We need the floor plate of a 17 kg bench instrument; 200 a year. Datum: x from the middle, y back from the front plane.

On top stand:
- a wall with M4 threads at x 51, y 80, 170 and 260
- an upright drive plate with M4 threads at y 224, x -158, -86 and 20
- a bearing bar, 116 mm wide about x -86, with M4 threads at y 184, x -106 and -66

The bar presses down with 450 N at y 190, or 810 N if the drives stall.

Underneath lie folded covers, held by M3 screws at (-100, 52), (30, 52), (75, 52), (-60, 275) and (90, 275). Four feet with M5 screws sit at x ±154, y 48 and 284; their screws reach 5.9 mm above the covers.

Side panels stand at x ±174. The wall's nose ends at y 27. The rear cover's inside bend begins at y 302. Indoor use, occasional ethanol.

This is a flat plate with holes, so I laser-cut it from 6.35 mm 6061-T6 and drill, tap and countersink it afterwards. It weighs 1.6 kg; steel of the same thickness would weigh 4.7.

The bar's force acts 34 mm in front of the drive plate's screws. If the base alone carried it over the bar's 116 mm width, less one screw hole, 450 N would give about 21 MPa and a stall about 38. That is far below yield.

The thickness is set more by the threads. The M5 foot screws get 5.9 mm of engagement, so no inserts or nuts are needed. The eight M4 holes are countersunk from below, so the heads lie flush and the covers fit flat.

The outline is 347.2 x 273 mm. It leaves 0.4 mm to each side panel, 1 mm to the wall's nose and 1 mm to the rear bend.

The model, in OpenSCAD:

```openscad
// Base.

$fn = 96;

CLEAR = [[3, 3.4], [4, 4.5], [5, 5.5]];  // ISO 273 clearance holes
SINK = 2.24;  // ISO 10642 head over thread
LID_BAY = 220;
RIB_T = 10;
SCREEN_BAY = 118;
INSIDE = (LID_BAY + RIB_T + SCREEN_BAY) / 2;
RIB_X0 = LID_BAY - INSIDE;
SHEET_GAP = 0.4;
BASE_T = 6.35;
BASE_Y0 = 28;
BASE_Y1 = 301;
FOOT_X = 154;
FOOT_YS = [48, 284];
CENTRE_X = -86;
PUSHER_PITCH = 40;
PLATE_Y0 = 220;
PLATE_T = 8;
PLATE_Y = PLATE_Y0 + PLATE_T / 2;
PLATE_FOOT_XS = [-158, CENTRE_X, 20];
BAR_XS = [CENTRE_X - PUSHER_PITCH / 2, CENTRE_X + PUSHER_PITCH / 2];
BAR_SCREW_Y = 184;
eps = 0.01;

module oblong(u0, u1, v0, v1, r) {
    offset(r = r)
        offset(delta = -r)
            translate([u0, v0])
                square([u1 - u0, v1 - v0]);
}

module drilled(points, d, depth) {
    for (p = points)
        translate([p[0], p[1], -eps])
            cylinder(d = d, h = depth + 2 * eps);
}

module coned(points, d) {
    for (p = points)
        translate([p[0], p[1], -eps])
            cylinder(r1 = d / 2 + eps, r2 = 0, h = d / 2 + eps);
}

module countersunk(points, d, depth) {
    drilled(points, lookup(d, CLEAR), depth);
    coned(points, SINK * d);
}

FEET = [for (s = [-1, 1], y = FOOT_YS) [s * FOOT_X, y]];
TUCK_SPOTS = [[-100, 52], [30, 52], [75, 52], [-60, 275], [90, 275]];
RIB_FOOT_SPOTS = [for (y = [80, 170, 260]) [RIB_X0 + RIB_T / 2, y]];
PLATE_FOOT_SPOTS = [for (x = PLATE_FOOT_XS) [x, PLATE_Y]];
BAR_FOOT_SPOTS = [for (x = BAR_XS) [x, BAR_SCREW_Y]];

module base() {
    difference() {
        linear_extrude(BASE_T)
            oblong(SHEET_GAP - INSIDE, INSIDE - SHEET_GAP, BASE_Y0, BASE_Y1, 2);
        countersunk(concat(RIB_FOOT_SPOTS, PLATE_FOOT_SPOTS, BAR_FOOT_SPOTS), 4, BASE_T);
        drilled(FEET, 5, BASE_T);
        drilled(TUCK_SPOTS, 3, BASE_T);
    }
}

base();
```
